Solder joints and motor wires at the corner of a micro quadcopter need covering, by something that comes on and off by hand. Measured from the rotor axis (x outward) and the floor, it goes on outward along a 3 mm square tube at height 31.25, after passing a 4.8 x 4.2 x 3.2 mm plug, and meets a 5.1 mm square nose at x = -33.3 to -32.2, a 9.2 mm wide flange at x = -15.2 from height 19.3 to 40.5, and two 1.4 mm cone-ended studs at x = -21.5, height 31.25, whose tips are 7.4 mm apart. Inside lies a loose 11.6 x 6 x 0.8 mm circuit board on two pegs, centred at x = -22.6, top at 35.6, which must stay down; its wires rise to an 8.5 mm motor at x = -11.27, top at 44.1, which must not creep up out of its 10.6 mm cage, top at 42. The yearly need is 400,000.

The cover has to arrive along the tube, so I also draw it from the mould in that direction: one ABS shell with 1.05 mm walls, widening from 8.3 mm at the nose to 9.2 mm at the rim. The taper gives the draft, and no seam crosses the top.

A 5.4 mm square window fits round the nose with 0.15 mm of play each side, and is large enough for the plug. Each flank has a 1.5 mm hole that snaps over a stud; pin slides form them. The stud's shallow cone lets the flank ride off again by hand.

Two inner ledges slide over the board's edges, overlapping them by at least 0.6 mm and standing 0.3 mm above at their free ends, 0.2 mm at the board's inner end because of their draft, so the board needs no screws. A hood on top leads the wires to the motor. Its lip reaches over the end cap, 0.2 mm above the highest point, and stops the motor from creeping out. A round notch clears the motor's cage.

CAD program (CadQuery, mm):

```python
"""Pod cover."""

import math
import cadquery as cq

DRAFT = 0.7
ROOT_RADIUS = 0.4  # the shell's edges below the hood, outside and inside
BOOM_Z = 31.25
MODULE = 0.3
PINION_TEETH, GEAR_TEETH = 11, 64
CENTRE_PLAY = 0.02
MOTOR_X = -MODULE * (PINION_TEETH + GEAR_TEETH) / 2 - CENTRE_PLAY
MOTOR_D, MOTOR_LENGTH, MOTOR_Z = 8.5, 20, 24.1
POD_WALL = 1.05
GUARD_BOTTOM = 19.3
TOWER_TOP = 42
CAGE_R = MOTOR_D / 2 + POD_WALL
SOCKET_NOSE = 5.1
STUD_X = -21.5
COVER_NOSE_X, COVER_RIM_X = -33.5, -15.2
COVER_WIDTHS, COVER_WALL = (8.3, 9.2), 1.05
COVER_TOP, COVER_NOSE_Z, COVER_BEVEL_X = 40.5, (26.8, 35.4), (-27, -28.3)
COVER_HOLE, COVER_PLAY = 1.5, 0.15
COVER_WINDOW = SOCKET_NOSE + 2 * COVER_PLAY
HOOD_TOE_X, HOOD_KNEE_X, HOOD_LIP_X, HOOD_TOP = -23.5, -17.3, -13, 46.7
HOOD_WIDTHS, HOOD_EDGE, HOOD_KNEE = (5.7, 6.1), 2, 3
RIDGE_WIDTH, RIDGE_HEIGHT = 0.9, 0.4
LEDGE, LEDGE_OVERLAP = 1, 0.6
HOOD_LIP_Z = MOTOR_Z + MOTOR_LENGTH + 0.2
BOARD_X = -22.6
BOARD_LENGTH = 11.6
BOARD_WIDTH = 6
BOARD_THICK = 0.8
BOARD_Z = 34.8


def slope(length, angle=DRAFT):
    return length * math.tan(math.radians(angle))


def hood_side(inset, half_width):
    """The wire hood from the side, inset from its outer face."""
    run = inset / math.sin(math.atan2(HOOD_TOP - COVER_TOP, HOOD_KNEE_X - HOOD_TOE_X))
    fall = (HOOD_KNEE_X - HOOD_TOE_X) / (HOOD_TOP - COVER_TOP)
    base, top = COVER_TOP - 4, HOOD_TOP - inset
    knee_x = HOOD_TOE_X + run + (top - COVER_TOP) * fall
    return (
        cq.Workplane("XZ")
        .polyline([
            (HOOD_TOE_X + run + (base - COVER_TOP) * fall, base),
            (knee_x, top),
            (HOOD_LIP_X, top + slope(HOOD_LIP_X - HOOD_KNEE_X, 1)),
            (HOOD_LIP_X, base),
        ])
        .close()
        .extrude(half_width, both=True)
        .edges(cq.selectors.NearestToPointSelector((knee_x, 0, top)))
        .fillet(HOOD_KNEE - inset)
    )


def hood_body(inset):
    toe, lip = (width / 2 - inset for width in HOOD_WIDTHS)
    back = HOOD_TOE_X - 8
    plan = (
        cq.Workplane("XY")
        .polyline([(back, -toe), (HOOD_LIP_X, -lip), (HOOD_LIP_X, lip), (back, toe)])
        .close()
        .extrude(HOOD_TOP + 1)
    )
    return (
        hood_side(inset, HOOD_WIDTHS[1])
        .intersect(plan)
        .edges()
        .filter(lambda e: abs(e.Center().y) > 1 and e.Center().z > COVER_TOP - 3 and e.Center().x < HOOD_LIP_X - 0.1)
        .fillet(HOOD_EDGE - inset)
    )


def cover_body(inset):
    """The cover as a solid; inset by its wall, the room inside it."""
    bevel, nose, fall = inset * math.tan(math.pi / 8), COVER_NOSE_X + inset, slope(COVER_RIM_X - COVER_BEVEL_X[1])
    top, bottom = COVER_TOP - inset, GUARD_BOTTOM + inset
    narrow, wide = (width / 2 - inset for width in COVER_WIDTHS)
    plan = (
        cq.Workplane("XY")
        .polyline([(COVER_NOSE_X, -narrow), (COVER_RIM_X, -wide), (COVER_RIM_X, wide), (COVER_NOSE_X, narrow)])
        .close()
        .extrude(COVER_TOP + 1)
    )
    body = (
        cq.Workplane("XZ")
        .polyline([
            (nose, COVER_NOSE_Z[0] + bevel),
            (COVER_BEVEL_X[0] + bevel, bottom + fall),
            (COVER_RIM_X, bottom),
            (COVER_RIM_X, top),
            (COVER_BEVEL_X[1] + bevel, top - fall),
            (nose, COVER_NOSE_Z[1] - bevel),
        ])
        .close()
        .extrude(COVER_WIDTHS[1], both=True)
        .intersect(plan)
        .edges()
        .filter(lambda e: e.Center().x < COVER_RIM_X - 1)
        .fillet(ROOT_RADIUS)
        .union(hood_body(inset))
    )
    if not inset:
        body = body.union(hood_side(-RIDGE_HEIGHT, RIDGE_WIDTH / 2))
    beyond_rim = (
        cq.Workplane("XZ")
        .moveTo(COVER_RIM_X, 0)
        .rect(-COVER_RIM_X, HOOD_LIP_Z, centered=False)
        .extrude(COVER_WIDTHS[1], both=True)
    )
    return body.cut(beyond_rim)


def cover_openings():
    """The window for the socket's nose, which also passes the plug, and the notch that clears the motor cage."""
    window = cq.Workplane("XY", origin=(COVER_NOSE_X, 0, BOOM_Z)).box(
        2 * COVER_WALL, COVER_WINDOW, COVER_WINDOW, centered=(False, True, True)
    )
    notch = cq.Workplane("XY", origin=(MOTOR_X, 0, 0)).circle(CAGE_R + COVER_PLAY).extrude(TOWER_TOP + COVER_PLAY)
    return window.union(notch)


def cover_room():
    """The inside, with a ledge on each flank that slides over the junction board and keeps it on its pegs."""
    low, end = BOARD_Z + BOARD_THICK + 2 * COVER_PLAY, BOARD_X + BOARD_LENGTH / 4
    inner, outer = BOARD_WIDTH / 2 - LEDGE_OVERLAP, COVER_WIDTHS[1]
    growth = 2 * slope(end - COVER_NOSE_X)
    ledge = (
        cq.Workplane("YZ", origin=(end, (inner + outer) / 2, low + LEDGE / 2))
        .rect(outer - inner, LEDGE)
        .workplane(offset=COVER_NOSE_X - end)
        .rect(outer - inner + growth, LEDGE + growth)
        .loft(ruled=True)
    )
    return cover_body(COVER_WALL).cut(ledge).cut(ledge.mirror("XZ"))


stud_hole = (
    cq.Workplane("XZ", origin=(STUD_X, 0, BOOM_Z))
    .circle(COVER_HOLE / 2)
    .extrude(COVER_WIDTHS[1], both=True)
)
cover = cover_body(0).cut(cover_room()).cut(cover_openings()).cut(stud_hole)

result = cover
```
